Between a servo motor and the greased reducer of a robot's elbow goes an adapter that must hold the two in line. All sizes are about the joint's axis. The motor weighs 5.5 kg and is 190 mm long, with a 100 mm square flange 12 mm thick, a 95 mm pilot 3 mm high and four M8 screws on a 115 mm circle, at 45°. The elbow casting has a 100 H7 bore and three M6 threads at 63 mm radius, at both sides and below; above, its machined seat ends 57 mm from the axis. A 30 × 45 × 7 mm lip seal must run on the 30 mm input gear and keep grease from the motor. Two grease channels end at 58 mm radius, at 15° and 195°, counted upward from the forearm's direction, and need M8 ports. The motor's brake reacts 7.8 N m. Make 300 a year.

Alignment is the first duty, so pilot bore, seal seat and spigot are all turned about one axis. The spigot, 99.98 mm to h6 and 3 mm long, enters the casting's H7 bore; the 95 mm recess on the other side, 4 mm deep, takes the motor's 3 mm pilot without bottoming.

The ring is only 10 mm thick, which keeps the motor's overhang short. An M8 × 20 screw then has 20 − 12 = 8 mm of thread, one diameter, which is enough in C45. The seal sits in the middle, on a lip with a 34 mm hole that clears the gear.

At 142 mm across, the ring has room for the M6 heads beside the motor's square flange, where they can be reached. The round would foul the casting above, so a flat 56 mm from the axis leaves 1 mm there. Both grease ports are tapped through the ring, outside the motor. It is zinc-plated.

The model, in CadQuery:

```python
"""Elbow motor ring. The joint's axis is z, with the motor's face at z = 0; x points along the forearm, and y down."""

import cadquery as cq

LEAD_IN = 0.5  # on turned edges
SNUG = 0.02
CLEARANCE = {3: 3.4, 4: 4.5, 5: 5.5, 6: 6.6, 8: 9, 10: 11, 12: 13.5}
COUNTERBORE = {3: 6.5, 4: 8, 5: 9.5, 6: 11, 8: 14, 12: 20}

SERVO_PILOT = 95
SERVO_CIRCLE = 115
SERVO_SCREW = 8
PILOT_H = 3
INPUT_D = 30
RING_SPIGOT = 100
MOTOR_RING_T = 10
INPUT_SEAL = (30, 45, 7)
J3_RING_BOLTS = [(63, 0), (-63, 0), (0, 63)]
J3_RING_D = 142
J3_RING_FLAT = 56
J3_PORT_CIRCLE = 116  # grease goes in at one and out at the other, through the motor ring and a channel under it
J3_PORT_D = 8

# A motor's adapter ring, its motor face at z = 0: pilot bore, seat of the input seal, and a spigot
seal, under = -PILOT_H - 1, -MOTOR_RING_T - 3
seat = seal - INPUT_SEAL[2]
spigot_r = (RING_SPIGOT - SNUG) / 2
ring_r = J3_RING_D / 2
pilot_r = SERVO_PILOT / 2
seal_r = INPUT_SEAL[1] / 2
bore_r = (INPUT_D + 4) / 2

profile = [
    (spigot_r - LEAD_IN, under),
    (spigot_r, under + LEAD_IN),
    (spigot_r, -MOTOR_RING_T),
    (ring_r - LEAD_IN, -MOTOR_RING_T),
    (ring_r, -MOTOR_RING_T + LEAD_IN),
    (ring_r, -LEAD_IN),
    (ring_r - LEAD_IN, 0),
    (pilot_r + LEAD_IN, 0),
    (pilot_r, -LEAD_IN),
    (pilot_r, seal),
    (seal_r + LEAD_IN, seal),
    (seal_r, seal - LEAD_IN),
    (seal_r, seat),
    (bore_r + LEAD_IN, seat),
    (bore_r, seat - LEAD_IN),
    (bore_r, under + LEAD_IN),
    (bore_r + LEAD_IN, under),
]

ring = cq.Workplane("XZ").polyline(profile).close().revolve(360, (0, 0, 0), (0, 1, 0))

# the flat
ring = ring.cut(
    cq.Workplane("XY", origin=(0, -J3_RING_FLAT - 50, 0)).box(200, 100, 100)
)

# the motor's screws, the ring's own screws and the grease ports
ring = (
    ring.faces(">Z").workplane(origin=(0, 0, 0))
    .polarArray(SERVO_CIRCLE / 2, 45, 360, 4)
    .hole(SERVO_SCREW, MOTOR_RING_T)
    .pushPoints(J3_RING_BOLTS)
    .cboreHole(CLEARANCE[6], COUNTERBORE[6], 5, MOTOR_RING_T)
    .polarArray(J3_PORT_CIRCLE / 2, -15, 360, 2)
    .hole(J3_PORT_D, MOTOR_RING_T)
)

result = ring
```
